Needed: 40 boards a year for the long edges of an open tray on a hospital cart. They keep up to 2 kg of cups and bottles from sliding off when the cart brakes.

Datum: the middle of the board's lower edge.
- It stands on the tray's floor, a 9 mm board, and is held from below by 3 x 30 mm wood screws at 0 and ±160 mm.
- At both ends it covers the edge of an upright end board, 9 mm thick, whose middle is 242.5 mm from the datum and whose outer face is at 247 mm. Screws of 2.5 mm go into it, 15 and 45 mm up.
- Someone may push outward on the upper edge with 60 N.
- Hands must still reach in over it from a bed.
- No screw heads may stand out. Disinfectant is used daily.

The floor screws decide the thickness. They run up into this board's edge, so I use 12 mm plywood: a 3 mm screw then has 4.5 mm of wood on either side. The pilots are 2.1 mm and 24.5 mm deep.

At 60 mm the board is high enough to stop a sliding cup and low enough to reach over. A 60 N push in the middle, held at the ends only, gives 60 x 0.485 / 4 = 7.3 N m. On a 60 x 12 mm section that is 5 MPa, before the floor screws help.

It is 494 mm long, flush with the end boards' outer faces, so it covers their edges. That leaves the end screws only 4.5 mm from its own ends. Their 2.7 mm holes are drilled right through beforehand, and countersunk, so that the screws don't split the wood.

The board is painted white. The paint must withstand the disinfectant and cover the edges and countersinks too, or the plywood soaks it up and swells.

The model, in build123d:

```python
"""Tray side, drawn lying flat with its outer face up: x runs along it, y is the height from its lower edge, and z = 0 is its inner face."""

from build123d import *

PLY = 12
PANEL_Y, PANEL_T = 247, 9  # the end boards' outer faces, from the middle, and their thickness
PANEL_MID = PANEL_Y - PANEL_T / 2
TRAY_SIDE_H = 60
TRAY_FLOOR_SCREW_Y = (-160, 0, 160)
ARCH_SCREW_H = (15, 45)
PILOT_DEPTH = 24.5
WOOD_SCREW, FINE_SCREW = (3.2, 6, 2.1), (2.7, 5, 1.8)  # clearance, head and pilot of the 3 and the 2.5 mm screw
UP = (0, 0, 1)
FRONT = (0, -1, 0)
SIDES = (-1, 1)
TRAY_SIDE_SCREWS = [(s * PANEL_MID, h) for s in SIDES for h in ARCH_SCREW_H]
TRAY_SIDE_PILOTS = [((y, 0, PLY / 2), FRONT) for y in TRAY_FLOOR_SCREW_Y]


def on(point, outward):
    """The place of a hole or fastener on a face."""
    return Plane(origin=point, z_dir=outward).location


def level(spots, z, outward=UP):
    return [on((x, y, z), outward) for x, y in spots]


with BuildPart() as side:
    Box(2 * PANEL_Y, TRAY_SIDE_H, PLY, align=(Align.CENTER, Align.MIN, Align.MIN))
    with Locations(*level(TRAY_SIDE_SCREWS, PLY)):
        CounterSinkHole(FINE_SCREW[0] / 2, FINE_SCREW[1] / 2, PLY, 90)
    with Locations(*[on(*pilot) for pilot in TRAY_SIDE_PILOTS]):
        Hole(WOOD_SCREW[2] / 2, PILOT_DEPTH)

result = side.part
```
